This post carries an exercise bike's saddle and sets its height. It slides in a sleeve 100 mm deep in the top of a frame tube that leans back 18°. The sleeve's bore suits a bar 84 mm long fore and aft and 26 wide, with flats 30 long and sides that curve in to ends 16 wide. A 10 mm pin enters from the rear, 60 mm below the tube's top. The sleeve's collar is level on top and stands 13 mm above the tube's top at the post's axis. The tube is clear to 378 mm below its top. A level aluminium rail is welded on; at the highest setting its underside is 351 mm above the tube's top, along the post. The rider's 1,350 N then acts up to 167 mm behind the post at the collar. Travel must be at least 210 mm, in steps of 20 or less, and riders must be able to find their setting again. Sweat runs down it. 3,000 a year.

The section suits an extrusion, in 6063-T6, anodised against sweat. Its sides are 2.5 mm thick and its ends 4, because the pin bears on an end: the load along the post is 1,280 N, so 10 x 4 mm sees 32 MPa.

Eighteen holes of 10.5 mm, 15 apart, give 255 mm of travel. The lowest is 60 mm from the foot. At the highest setting the foot is therefore 120 mm down the tube, and the whole sleeve still holds the post. The post is 471 mm long on its axis, so at the lowest setting the foot stops 3 mm short of the tube's floor.

Bending at the collar is 1,350 × 0.167 = 225 N m. Through a pin hole the section modulus is about 7,100 mm³, which gives 32 MPa.

The top is sawn at 18° to meet the rail. A scale is engraved 0.4 deep on one side, with a bold line that appears at the last hole. That line only warns; nothing stops the post from being pulled out.

CAD program (CadQuery, mm):

```python
"""Seat post, drawn 60 mm below its highest setting, with the pin in the fifth hole from the foot.

z = 0 is the frame tube's top, and x runs forward.
"""

import math
import cadquery as cq


def cos(a): return math.cos(math.radians(a))


def tan(a): return math.tan(math.radians(a))


LEAN = 18
SEAT_TOP = 707
POST, POST_WALL, POST_END = (84, 26, 30, 16), 2.5, 4  # length, width, flat side, flat end
PIN_DROP = 60
PIN_D = 10
HOLE_PITCH = 15
SEAT_HOLES = range(-4, 14)  # counted from the one in use
RAIL_Z, POST_BELOW = 1005, 120
SCALE_W, SCALE_LINE, SCALE_DEPTH, TICK = 24, 1.5, 0.4, 16
LIMIT_LINE, LIMIT_H = (50, 3), 15  # the bold line that shows at the collar when a post is in its last hole
RAIL_FLAT = -21


def barrel(low, high, grow=0, ends=0):
    """A length of the posts' section; ends draws the two narrow faces in."""
    length, width, flat, end = POST
    r, x = ((length - flat) ** 2 + (width - end) ** 2) / (4 * (width - end)), length / 2 + (-ends or grow)
    root, side = flat / 2, width / 2 + grow
    mid = (root + x) / 2

    def flank(at):
        return width / 2 - r + math.sqrt((r + grow) ** 2 - (at - root) ** 2)

    y, mid_y = flank(x), flank(mid)
    return (
        cq.Workplane("XY", origin=(0, 0, low))
        .moveTo(-root, side)
        .lineTo(root, side)
        .threePointArc((mid, mid_y), (x, y))
        .lineTo(x, -y)
        .threePointArc((mid, -mid_y), (root, -side))
        .lineTo(-root, -side)
        .threePointArc((-mid, -mid_y), (-x, -y))
        .lineTo(-x, y)
        .threePointArc((-mid, mid_y), (-root, side))
        .close()
        .extrude(high - low)
        .faces("<X or >X").edges("|Z")
        .fillet(max(2 + grow, 1))
    )


def scale_marks(top, count):
    """The engraved scale on a post's right side: a frame, and ticks at the holes' pitch."""
    length = (count + 1) * HOLE_PITCH
    face = cq.Workplane("XZ", origin=(0, SCALE_DEPTH - POST[1] / 2, top - length / 2))
    frame = (
        face.slot2D(length + SCALE_LINE, SCALE_W + SCALE_LINE, 90)
        .slot2D(length - SCALE_LINE, SCALE_W - SCALE_LINE, 90)
        .extrude(POST[1] / 2)
    )
    ticks = (
        face.pushPoints([(0, (k - (count - 1) / 2) * HOLE_PITCH) for k in range(count)])
        .slot2D(TICK + SCALE_LINE, SCALE_LINE)
        .extrude(POST[1] / 2)
    )
    return frame, ticks


low = SEAT_HOLES[0] * HOLE_PITCH - POST_BELOW
top = (RAIL_Z + RAIL_FLAT - SEAT_TOP) / cos(LEAN)  # above the tube's end
reach = POST[0]
rise = reach * tan(LEAN)

# the tube, with its top cut level under the rail
post = barrel(low, top + 20).cut(barrel(low, top + 20, -POST_WALL, POST_END))
mitre = (
    cq.Workplane("XZ")
    .polyline([(-reach, top + rise), (reach, top - rise), (reach, top + rise)])
    .close()
    .extrude(POST[1], both=True)
)
post = post.cut(mitre)

# the scale and the limit line
frame, ticks = scale_marks(262, 23)
limit = (
    cq.Workplane("XZ", origin=(0, SCALE_DEPTH - POST[1] / 2, SEAT_HOLES[0] * HOLE_PITCH + LIMIT_H))
    .rect(*LIMIT_LINE)
    .extrude(POST[1] / 2)
)
post = post.cut(frame).cut(ticks).cut(limit)

# the pin's holes
pins = (
    cq.Workplane("YZ", origin=(-POST[0] / 2, 0, 0))
    .pushPoints([(0, k * HOLE_PITCH - PIN_DROP) for k in SEAT_HOLES])
    .circle((PIN_D + 0.5) / 2)
    .extrude(POST_END + 1)
)
result = post.cut(pins)
```
